Under the lit cover of a robot vacuum, this part closes an opening in the body's top, lets the lamps shine through and guides the start button. The opening is 54 × 18 mm with 8 mm corner radii, in a 3 mm floor of PC-ABS. Distances run inward from the floor's inner face. The button, 14 mm in diameter, passes through the middle; its 16.6 mm flange rests at 1.7 mm and must never touch this part at rest. A board with colour lamps on either side of the button lies at 7.5 mm. With the cover open, a fingertip may press on the part with 20 N. Dust must stay out of the electronics. The robots are built at 100,000 a year.

Polycarbonate passes the lamps' light, takes a fingertip's push and welds to the PC-ABS floor. The part is a flat moulding, parted in its flange.

A plug of 53.8 × 17.8 mm enters the opening from inside with 0.1 mm of play all round and locates the part. Behind it a flange laps the floor by 2 mm, and the weld there shuts out dust; only the fine gap round the button stays open. The lap runs about 130 mm round the opening. A fingertip pushes the flange off the floor, and loads mostly the nearest stretch of weld: 20 N on 10 mm of the lap, or 20 mm², make 1 MPa. A sound weld of these plastics bears over 10 MPa.

The flange is 1.3 mm thick, which leaves 0.4 mm to the button's flange. Tolerances therefore can't hold the key down.

The hole for the button is 14.45 mm, 0.225 mm clear on each side. That guides the button and is too small for its flange, so the button can't fall out.

The model, in OpenSCAD:

```openscad
// Light window, in the robot's coordinates: the floor's inner face is at z = 12, +z points into the body, and the button's axis is at x = 0, y = -118.

$fn = 96;
eps = 0.01;

WALL = 3;
RECESS_Z = 9;
BUTTON_Y = -118;
BUTTON_D = 14;
LIGHT_WINDOW = [-27, 27, BUTTON_Y - 9, BUTTON_Y + 9];  // x0, x1, y0, y1

floor = RECESS_Z + WALL;

function grown(limits, by) =
    [limits[0] - by, limits[1] + by, limits[2] - by, limits[3] + by];

module rect(limits, r) {
    offset(r = r)
        translate([limits[0] + r, limits[2] + r])
            square([limits[1] - limits[0] - 2 * r, limits[3] - limits[2] - 2 * r]);
}

module block(limits, z0, z1, r) {
    translate([0, 0, z0])
        linear_extrude(height = z1 - z0)
            rect(limits, r);
}

module bore(at, z0, z1, d) {
    translate([at[0], at[1], z0])
        cylinder(d = d, h = z1 - z0);
}

module window() {
    difference() {
        union() {
            block(grown(LIGHT_WINDOW, 2), floor, floor + 1.3, 9.9);
            block(grown(LIGHT_WINDOW, -0.1), floor - 1.7, floor + eps, 7.9);
        }
        bore([0, BUTTON_Y], RECESS_Z, floor + 2, BUTTON_D + 0.45);
    }
}

window();
```
